A hollow arm carries a motor head that spins a 30 kg wafer disk at 1200 rpm in vacuum. This is the head's body, with air inside. Here z runs along the spin axis, from the arm's axis toward the disk.

- Bearings on the steel shaft: 6012 (95 × 18) at z −70 to −52; 6016 (125 × 22) at 38 to 60.
- Motor stator: 115 mm across, z −45 to 33.
- Shaft seal at z 115: body 125 mm, flange 184 mm, four M8 on a 168 mm circle, flat underneath.
- Resolver and water union: 126 mm across, from z −85 down to −180, two M5 at ±56 mm. The union's hose block reaches 75 mm from the axis, toward the arm.
- A cap at z −190 closes the bottom. Its seal groove is 176 mm in mean diameter, with M6 screws on a 150 mm square.
- The arm's flange meets a flat side 95 mm from the spin axis: four M10 on a 140 mm circle, bore 80 mm, seal groove 100 mm in mean diameter.
- Cables and hoses come through the arm to motor and union.
- The arm swings and tilts the head.
- 12 a year.

Because the arm swings this body, weight matters. In 6061 it is about 6.8 dm³ × 2.7 = 18 kg; steel would make it 53 kg. It is milled from a block 190 mm square and 305 mm long, which gives the arm a flat side and just holds the 184 mm seal flange and the cap's groove.

The bores step inward from both ends, so every seat can be reached. The lower bearing is a light press against a shoulder and fixes the shaft lengthwise. In vacuum, the air inside pushes the shaft toward that shoulder; with the chamber vented, the weight of shaft and disk, about 40 kg, pulls it away. The press alone can hold that only in a cold head: on 95 mm, aluminium grows 0.0011 mm per K more than the bearing's steel, so 11 K of warming uses up the press of 0.012 mm. Shaft and disk would then drop 0.2 mm, until the upper bearing lands on its ledge. So the seat runs on for 15 mm below the bearing, down to the resolver, and takes a spacer ring that holds the bearing up: aluminium, 94.5 mm outside, 86 mm bore, about 15 mm long, ground to leave at most 0.02 mm of play. This ring is asked of the resolver's designer, with a resolver whose face can carry the 400 N; its two M5 screws then take 200 N each. The head isn't to be made before both are there. The upper bearing slides in 125.02 mm with 0.2 mm free below it, so the warm aluminium body can grow more than the steel shaft without loading the bearings. The stator's bore is 115.1 mm, which leaves a thin gap for bonding. Seats have 1 mm lead-ins.

A 70 mm opening meets the arm's bore. From it a 20 mm hole leads down to the resolver and union, and a 25 mm one to the motor. The top face has its own seal groove, since the shaft seal's flange is flat.

The part in FreeCAD (millimetres):

```python
"""Spin housing."""

import FreeCAD as App
import Part
from FreeCAD import Vector
from math import cos, radians, sin


def grid(us, vs):
    return [(u, v) for u in us for v in vs]


def both(half):
    return (-half, half)


def corners(wide, high):
    return grid(both(wide / 2), both(high / 2))


def at_angle(radius, angle):
    return (radius * cos(radians(angle)), radius * sin(radians(angle)))


def circle(diameter, count):
    """A bolt circle; it straddles the +x axis."""
    return [at_angle(diameter / 2, 180 / count + k * 360 / count) for k in range(count)]


BEARINGS = {6012: (60, 95, 18), 6016: (80, 125, 22), 6020: (100, 150, 24), 6206: (30, 62, 16)}
BEARING_FIT = 0.012
GROOVE_W = 6.8
GROOVE_D = 4
LEAD_IN = 1  # chamfer at the mouth of a seat
HEAD_W = 190
HEAD_Z = (-190, 115)
HEAD_SEAL = 140
HEAD_HOLES = circle(168, 4)
HEAD_CAP_HOLES = corners(150, 150)
RESOLVER_HOLES = grid([0], both(56))
RESOLVER_Z = -85
UPPER_BEARING_Z, END_FLOAT = 38, 0.2
SPIN_SEATS = [  # for the lower bearing, a light press; the stator, which is bonded; and the upper bearing, which slides
    (BEARINGS[6012][1] - BEARING_FIT, RESOLVER_Z, -52),  # with room for the spacer ring that holds the bearing up
    (115.1, -45, UPPER_BEARING_Z - END_FLOAT),
    (BEARINGS[6016][1] + 0.02, UPPER_BEARING_Z - END_FLOAT, HEAD_Z[1]),
]
SPIN_MOUTHS = [(*SPIN_SEATS[0][:2], 1)] + [(d, top, -1) for d, _, top in SPIN_SEATS[1:]]
ARM_HOLES = circle(140, 4)
RIGHT = Vector(1, 0, 0)
UP = Vector(0, 0, 1)
CENTRE = [(0, 0)]


def holes(diameter, start, end, at=CENTRE, axis="z"):
    """Cylinders at (x, y) along z, or at (y, z) along x."""
    if axis == "x":
        return [Part.makeCylinder(diameter / 2, end - start, Vector(start, u, v), RIGHT) for u, v in at]
    return [Part.makeCylinder(diameter / 2, end - start, Vector(u, v, start), UP) for u, v in at]


def ring_groove(diameter, top):
    base = Vector(0, 0, top - GROOVE_D)
    outer = Part.makeCylinder((diameter + GROOVE_W) / 2, GROOVE_D, base)
    return outer.cut(Part.makeCylinder((diameter - GROOVE_W) / 2, GROOVE_D, base))


def flare(diameter, face, into):
    """The lead-in of a bore."""
    return Part.makeCone(diameter / 2 + LEAD_IN, diameter / 2, LEAD_IN, Vector(0, 0, face), UP * into)


def make_spin_housing():
    low, top = HEAD_Z
    housing = Part.makeBox(HEAD_W, HEAD_W, top - low, Vector(-HEAD_W / 2, -HEAD_W / 2, low))
    housing = housing.makeFillet(12, [e for e in housing.Edges if e.BoundBox.ZLength > 1])

    cuts = []
    for bore in [(152, low, RESOLVER_Z), (86, low, top), *SPIN_SEATS]:
        cuts += holes(*bore)
    for mouth in SPIN_MOUTHS:
        cuts.append(flare(*mouth))
    cuts.append(ring_groove(HEAD_SEAL, top))
    cuts += holes(8, top - 20, top, HEAD_HOLES)
    cuts += holes(6, low, low + 16, HEAD_CAP_HOLES)
    cuts += holes(5, RESOLVER_Z, RESOLVER_Z + 15, RESOLVER_HOLES)
    cuts += holes(10, -HEAD_W / 2, 24 - HEAD_W / 2, ARM_HOLES, "x")
    cuts += holes(70, -HEAD_W / 2, -61, axis="x")  # wires and water from the arm
    cuts += holes(20, low, 0, [(-72, 0)])
    cuts += holes(25, -61, -50, [(0, 22)], "x")

    for tool in cuts:
        housing = housing.cut(tool)
    return housing.removeSplitter()


result = make_spin_housing()
Part.show(result)
```
